Two bearings sit in a holder behind an actuator's drive screw. This part clamps their outer rings from the rear, and takes the thrust whenever the rod pushes.

Datum: rear face of the rear bearing.

- Bearing: the outer ring is 22 mm outside, with a 0.3 mm chamfer at its edge, and about 18.2 mm inside. The inner ring turns and must not be touched.
- Holder: M24 x 1 internal thread, from 1 to 6 mm behind the datum, where the holder ends.
- A lock nut turns in the middle, 15 mm across its corners and 4 mm thick.
- A pulley flange, 20.5 mm across, turns from 7 mm behind the datum.
- Load: 540 N rearward.
- It has to be tightened from behind before the pulley goes on.
- Clean, greased space; 3,000 a year.

A threaded ring does this in the little room there is. It is turned from 6061-T6, with the pressing face cut in the same chucking as the thread, so that it meets the bearing squarely.

The ring is 6 mm long and ends flush with the holder, 1 mm short of the pulley. The 18.5 mm bore clears the turning nut by 1.75 mm all round.

At the front a 1 mm chamfer brings the thread down to 22 mm, so the face runs from 18.5 to 22 mm and bears on the outer ring alone. The bearing's own chamfer ends the contact at 21.4 mm. Its area is π/4 × (21.4² − 18.5²) = 91 mm², and 540 N presses on it with about 6 MPa.

A hexagon would not fit in the holder, so two slots, 2.5 mm wide and 1.2 mm deep, cross the rear face for a key with two lugs.

The part in CadQuery (millimetres):

```python
"""Bearing stopper."""

import cadquery as cq

EDGE = 0.3
BEARING_W = 7
BEARING_Z = 8
HOLDER_L, HOLDER_PILOT, HOLDER_THREAD, HOLDER_BORE = 28, 32, 24, 18.5
STOPPER_Z = BEARING_Z + 2 * BEARING_W
STOPPER_L, STOPPER_SLOT_W, STOPPER_SLOT = HOLDER_L - STOPPER_Z, 2.5, 1.2

stopper = (
    cq.Workplane("XY")
    .circle(HOLDER_THREAD / 2)
    .circle(HOLDER_BORE / 2)
    .extrude(STOPPER_L)
)
stopper = stopper.faces("<Z").edges(cq.selectors.RadiusNthSelector(-1)).chamfer(1)
stopper = stopper.faces(">Z").edges(cq.selectors.RadiusNthSelector(-1)).chamfer(0.7)
stopper = stopper.faces(">Z").edges(cq.selectors.RadiusNthSelector(0)).chamfer(EDGE)

slot = (
    cq.Workplane("XY", origin=(0, 0, STOPPER_L))
    .rect(HOLDER_PILOT, STOPPER_SLOT_W)
    .extrude(-STOPPER_SLOT)
)

result = stopper.cut(slot)
```
